Two limit switches watch two cams on a vertical shaft, and must be set towards the shaft to a few tenths of a millimetre. A cam presses its switch by 0.6 mm at the end of travel, and the switch opens at 0.4 mm. Design a carrier that holds both and lets a fitter shift them together by 2.5 mm either way. Quantity: 60 a year.

Distances are from the shaft axis. The steel plate below has two M5 threads, 60 mm out and 35 mm either side of the centre line. The screws in them have 10 mm washers and must be reachable with the switches in place.

The switches lie flat on each other. Each is 24 mm deep, 49 mm wide and 17.5 mm high, with two holes 25.4 mm apart, 63 mm out. M4 screws 40 mm long pass down through both, and must not touch the plate below. Each plunger pushes back with about 3 N. The cams reach out to 25.5 mm.

The switches open 0.2 mm before the end of the cam's press, which fixed holes can't guarantee. So the switches sit on a small plate of their own, and that plate slides.

Two slots run towards the shaft, 6 mm wide and 5 mm between end centres. They give M5 screws the 2.5 mm either way. They lie 35 mm from the centre line, where the washers clear the 49 mm wide switches by 5.5 mm, so the setting can be changed with everything mounted.

The switch screws go into two M4 threads in the plate, 25.4 mm apart. Thickness follows from their length. Two switches and a 6 mm plate make 41 mm, so a 40 mm screw gets 5 mm of thread and stops 1 mm above the plate below. With a 5 mm plate it would touch.

The outline is 32 × 90 mm, which leaves 7 mm of steel outside each slot and keeps well clear of the cams. It is laser cut from mild steel, then tapped.

The part in build123d (millimetres):

```python
"""Switch plate. Carries both limit switches, and slides toward the shaft, whose axis is the origin."""

from build123d import *

SWITCH_X = -60
SWITCH_HOLES = 25.4
SWITCH_HOLE_X = -3
SWITCH_PLATE, SWITCH_SLOTS, SWITCH_ADJUST = (32, 90, 6), 70, 2.5  # the switches are set toward the cams, so far each way
SWITCH_SCREWS = [(SWITCH_X + SWITCH_HOLE_X, y * SWITCH_HOLES / 2) for y in (-1, 1)]
SWITCH_PLATE_SCREWS = [(SWITCH_X, y * SWITCH_SLOTS / 2) for y in (-1, 1)]

with BuildPart() as plate:
    with BuildSketch():
        with Locations((SWITCH_X, 0)):
            RectangleRounded(*SWITCH_PLATE[:2], 3)
        with Locations(*SWITCH_SCREWS):
            Circle(4 / 2, mode=Mode.SUBTRACT)
        with Locations(*SWITCH_PLATE_SCREWS):
            SlotCenterToCenter(2 * SWITCH_ADJUST, SWITCH_PLATE[2], mode=Mode.SUBTRACT)
    extrude(amount=SWITCH_PLATE[2])

result = plate.part
```
